Five heating elements side by side form one phase of a 50 kW heater tray. One conductor must join their terminals.

- Terminals: M5 studs at x = -175, -87.5, 0, 87.5 and 175 mm, alternately 13 mm above and 13 mm below the row's middle line, beginning above. Each stud has a flat seat, 8 mm across, and a nut with an 11 mm washer.
- These ends of the elements are clamped and do not move as they heat up.
- Current: each element draws 231 V / 16 ohms = 14.4 A. The supply lug, for all 72 A, sits on one end stud.
- The same row repeats 54 mm above and below on other phases, at 400 V between them. A spanner must get in between.
- The terminals may reach about 200 °C, an estimate still to be tested, in damp air.
- 1,800 a year.

The link follows the studs in a zigzag, 18 mm wide. A straight bar that covered both levels would be 26 + 18 = 44 mm high and leave only 10 mm to the next phase. The zigzag leaves about 34 mm, enough for lugs and a spanner.

It is laser cut from 2 mm copper and stays flat. The clamped ends do not move, so it needs no flexible arms. Nickel plating keeps the contact faces from oxidising at up to 200 °C, where bare copper would tarnish and the joints would heat further.

The lug sits on the first stud, where one element takes its share, so the link itself carries at most 4 x 14.4 = 58 A. The weakest section is beside the next hole: (18 - 5.5) x 2 = 25 mm², or 2.3 A/mm².

The five holes are 5.5 mm, which gives the M5 studs 0.25 mm of play all round. Rounded ends leave 9 mm of copper round each stud's centre, wider than the nut's washer.

The model, in FreeCAD:

```python
"""Row link."""

import FreeCAD as App
import Part
from FreeCAD import Vector

CLEARANCE = {3: 3.2, 4: 4.5, 5: 5.5, 6: 7, 8: 9, 10: 10.5, 12: 13.5, 16: 17, 22: 22.5}
ROW_PITCH, ROW_SPAN, STAGGER = 54, 350, 13
MAIN_COLUMNS = 5
LINK_W = 18
LINK_T = 2


def element_row(columns, row=0):
    return [Vector(ROW_SPAN * (k / (columns - 1) - 0.5), row * ROW_PITCH + STAGGER * (-1) ** k, 0) for k in range(columns)]


def zigzag(points, width=LINK_W):
    r = width / 2
    # Walk along the points and back, with the outline on the right-hand side
    path = points + points[-2:0:-1]
    corners = []
    for i, p in enumerate(path):
        u = (p - path[i - 1]).normalize()
        v = (path[(i + 1) % len(path)] - p).normalize()
        nu = Vector(u.y, -u.x, 0)
        nv = Vector(v.y, -v.x, 0)
        if u.cross(v).z >= 0:
            # round outer corner or end
            corners.append([p + nu * r, p + (u - v).normalize() * r, p + nv * r])
        else:
            # sharp inner corner
            corners.append([p + (nu + nv) * (r / (1 + nu.dot(nv)))])

    edges = []
    for i, corner in enumerate(corners):
        edges.append(Part.LineSegment(corners[i - 1][-1], corner[0]).toShape())
        if len(corner) == 3:
            edges.append(Part.Arc(*corner).toShape())
    return Part.Face(Part.Wire(edges))


points = element_row(MAIN_COLUMNS)

piece = zigzag(points).extrude(Vector(0, 0, LINK_T))
holes = [Part.makeCylinder(CLEARANCE[5] / 2, LINK_T + 2, p - Vector(0, 0, 1)) for p in points]

result = piece.cut(holes)
Part.show(result)
```
